A gear in the speed regulator of a clockwork toy, on a small brass arbor that turns at up to about 770 rpm. Levels are in mm from the body's middle plane.

- It drives a 10-tooth pinion, module 0.4, 20° pressure angle, profile shift +0.45, at 9.18 centres and 3.5 times its own speed. The pinion's teeth span 1.8 to 4.0.
- The arbor's body is 2.4 in diameter. Its own pinion ends in a face at 0.6, which can locate the wheel.
- The driven arbor also carries a star wheel that reaches 4.5 from its axis, up to level 0.8, with a hub 4.2 across up to 1.8. The body's folded edge starts at 3.9.
- Another shaft's hub comes within 8.0 of the axis.
- Tooth load is 3 N at most, so 21 N mm on the arbor.
- It should run quietly, with little or no oil. 30,000 a year.

With only 3 N on the teeth there is no need for metal. Acetal runs quietly and almost dry on a brass pinion, is light enough to start easily, and is moulded with teeth and hub in one.

The ratio asks for 35 teeth of module 0.4. Unshifted, they give the 9.18 mm centres, and the tips reach 7.4 mm, inside the neighbouring hub. A 1 mm rim from 2.4 to 3.4 sits within the pinion's width with 0.6 mm to spare at each side, and clears the folded edge by 0.5 mm. Tooth stress is about 3/(1 × 0.4 × 0.37) = 20 MPa.

A disc 1 mm thick would wobble on its arbor, so the hub runs from the wheel's outer face down to the pinion's face at 0.6, which makes it 2.8 mm long. Its bore is 0.05 mm under the arbor's diameter for a press fit, with a lead-in at each end. The hub tapers slightly so that it leaves the mould, and a 0.5 mm fillet joins it to the disc.

The part in build123d (millimetres):

```python
"""Third wheel."""

from collections import namedtuple
from math import acos, cos, degrees, hypot, isclose, pi, radians, sin, tan
from build123d import *

def polar(length, angle, start=(0, 0)):
    """The point that lies length away from start, at that angle."""
    return (start[0] + length * cos(radians(angle)), start[1] + length * sin(radians(angle)))


SHEET = 0.5
HALF_WIDTH = 7.5
INSIDE = HALF_WIDTH - SHEET
Gear = namedtuple("Gear", "module teeth shift addendum")
FINE_MODULE = 0.4
PRESSURE_ANGLE = 20
BACKLASH = 0.1  # taken off each gear's teeth; in modules, like shift and addendum
THIRD_WHEEL = Gear(FINE_MODULE, 35, 0, 1)


def tip_radius(gear):
    return gear.module * (gear.teeth / 2 + gear.shift + gear.addendum)


REGULATOR_LAYER = (-1.0, 0.0)
THIRD_LAYER = (2.4, 3.4)
SPINDLE_D = 2
ARBOR_BODY_D = 2.4
WHEEL_HUB_D = 3.9
SHORT_HUB_D = 4.2
PINION_OVERHANG = 0.6  # a pinion is wider than its wheel by this on each side
ARBOR_PRESS = 0.05  # acetal hubs on the brass arbors, whose knurl is not drawn
LEAD_IN = 0.2
HUB_DRAFT, HUB_ROOT_R = 0.7, 0.5


def rounded_outline(corners):
    """A face through corners (x, y) or (x, y, radius)."""
    with BuildSketch(mode=Mode.PRIVATE) as outline:
        Polygon(*[c[:2] for c in corners], align=None)
        for x, y, *radius in corners:
            if radius and radius[0]:
                fillet(outline.vertices().sort_by_distance((x, y, 0))[0], radius[0])
    face = outline.face()
    return face if face.normal_at().Z > 0 else -face


def tooth_flank(gear):
    """The root radius, and three points (radius, degrees from the tooth's middle) on the involute from its foot to the tip."""
    module, teeth, shift, _ = gear
    pressure = radians(PRESSURE_ANGLE)
    pitch_r = module * teeth / 2
    base_r, tip_r, root_r = pitch_r * cos(pressure), tip_radius(gear), pitch_r + module * (shift - 1.25)
    thickness = module * (pi / 2 + 2 * shift * tan(pressure) - BACKLASH)

    def half_angle(r):
        roll = acos(min(base_r / r, 1))
        return degrees(thickness / 2 / pitch_r + tan(pressure) - pressure - tan(roll) + roll)

    foot_r = max(base_r, root_r)
    return root_r, [(r, half_angle(r)) for r in (foot_r, (foot_r + tip_r) / 2, tip_r)]


def gear_outline(gear, root_fillet=0):
    """An involute spur gear with a tooth on +X."""
    root_r, flank = tooth_flank(gear)
    (foot_r, foot), _, (tip_r, tip) = flank
    step = 360 / gear.teeth
    with BuildSketch(mode=Mode.PRIVATE) as outline:
        with BuildLine():
            for angle in (k * step for k in range(gear.teeth)):
                for way in (-1, 1):
                    ThreePointArc(*[polar(r, angle + way * half) for r, half in flank])
                    if root_r < foot_r:
                        Line(polar(root_r, angle + way * foot), polar(foot_r, angle + way * foot))
                CenterArc((0, 0), tip_r, angle - tip, 2 * tip)
                CenterArc((0, 0), root_r, angle + foot, step - 2 * foot)
        make_face()
        if root_fillet:
            fillet([v for v in outline.vertices() if isclose(hypot(v.X, v.Y), root_r, abs_tol=0.001)], root_fillet)
    return outline.face()


def slab(face, start, end):
    """The face drawn out from one level across the body to another."""
    with BuildPart(mode=Mode.PRIVATE) as part:
        with BuildSketch(Plane.XY.offset(start)):
            add(face)
        extrude(amount=end - start)
    return part.part


def turned(profile):
    """A solid about Z through the corners (radius, z) or (radius, z, fillet)."""
    with BuildPart(mode=Mode.PRIVATE) as part:
        with BuildSketch(Plane.XZ):
            add(rounded_outline(profile))
        revolve(axis=Axis.Z)
    return part.part


def moulded_hub(outer_d, bore, layer, span):
    """A hub that tapers away from its wheel, with a lead-in at both ends of the bore."""
    r, b, (start, end) = outer_d / 2, bore / 2, span
    slope = tan(radians(HUB_DRAFT))
    outside = [(r - slope * (layer[0] - start), start), (r, layer[0]), (r, layer[1]), (r - slope * (end - layer[1]), end)]
    return turned([(b, start + LEAD_IN), (b + LEAD_IN, start), *dict.fromkeys(outside), (b + LEAD_IN, end), (b, end - LEAD_IN)])


def moulded_wheel(gear, layer, hub, bore=SPINDLE_D, hub_d=WHEEL_HUB_D):
    """An acetal wheel whose hub is pressed on its shaft."""
    with BuildPart(mode=Mode.PRIVATE) as wheel:
        add(slab(gear, *layer))
        Cylinder(hub_d / 2 - LEAD_IN, 2 * INSIDE, mode=Mode.SUBTRACT)
        add(moulded_hub(hub_d, bore, layer, hub))
        fillet([e for e in wheel.edges().filter_by(GeomType.CIRCLE) if isclose(e.radius, hub_d / 2)], HUB_ROOT_R)
    return wheel.part


def pinion_layer(wheel_layer):
    return (wheel_layer[0] - PINION_OVERHANG, wheel_layer[1] + PINION_OVERHANG)


THIRD_HUB = (pinion_layer(REGULATOR_LAYER)[1], THIRD_LAYER[1])  # against its pinion

with BuildPart() as wheel:
    add(moulded_wheel(gear_outline(THIRD_WHEEL), THIRD_LAYER, THIRD_HUB, ARBOR_BODY_D - ARBOR_PRESS, SHORT_HUB_D))

result = wheel.part
```
